A glass lifter's tubular guard doubles as its vacuum line. Both of its ends point down and must be closed, but water that gathers there has to be let out now and then.

- Tube: mild steel, 25.4 mm outside and 20.8 mm inside, cut square.
- Drain: a bought G1/8 socket plug, 8 mm long, that should not stand out.
- Vacuum: -82 kPa, with no leak.
- The tube is flushed with rust inhibitor through this end after its leak test.
- Two per lifter, 400 a year.

The vacuum pulls with less than 30 N, so tightness matters here and strength doesn't. I turn the part from S235 bar, which welds well to the mild steel tube, and weld it in for good. Only the small drain plug ever comes out.

A 20.4 mm spigot, 6 mm long, centres the part in the tube with 0.2 mm of room a side. Its end has a 1 mm chamfer to find the bore. A cap 3 mm thick and 25 mm across rests on the tube's end and gives the weld an edge to follow.

The G1/8 thread runs through cap and spigot. Together they are 9 mm long, so the 8 mm drain plug sinks in flush. It has no head to seal under, and a parallel thread leaks by itself, so the plug goes in with thread sealant, and with fresh sealant each time it has been out. The spigot still has about 5 mm of steel round the thread. The outside is powder coated with the guard.

The part in CadQuery (millimetres):

```python
"""Guard plug."""

import cadquery as cq

GUARD_D = 25.4
GUARD_WALL = 2.3
PLUG_CAP, PLUG_SPIGOT = 3, 6
G18 = 9.728

spigot = GUARD_D - 2 * GUARD_WALL - 0.4
cap = cq.Workplane("XY").circle((GUARD_D - 0.4) / 2).extrude(PLUG_CAP).faces(">Z").edges().chamfer(1)
plug = (
    cq.Workplane("XY")
    .circle(spigot / 2)
    .extrude(-PLUG_SPIGOT)
    .faces("<Z")
    .edges()
    .chamfer(1)
    .union(cap)
    .faces(">Z")
    .workplane(origin=(0, 0, PLUG_CAP))
    .hole(G18)
)

result = plug
```
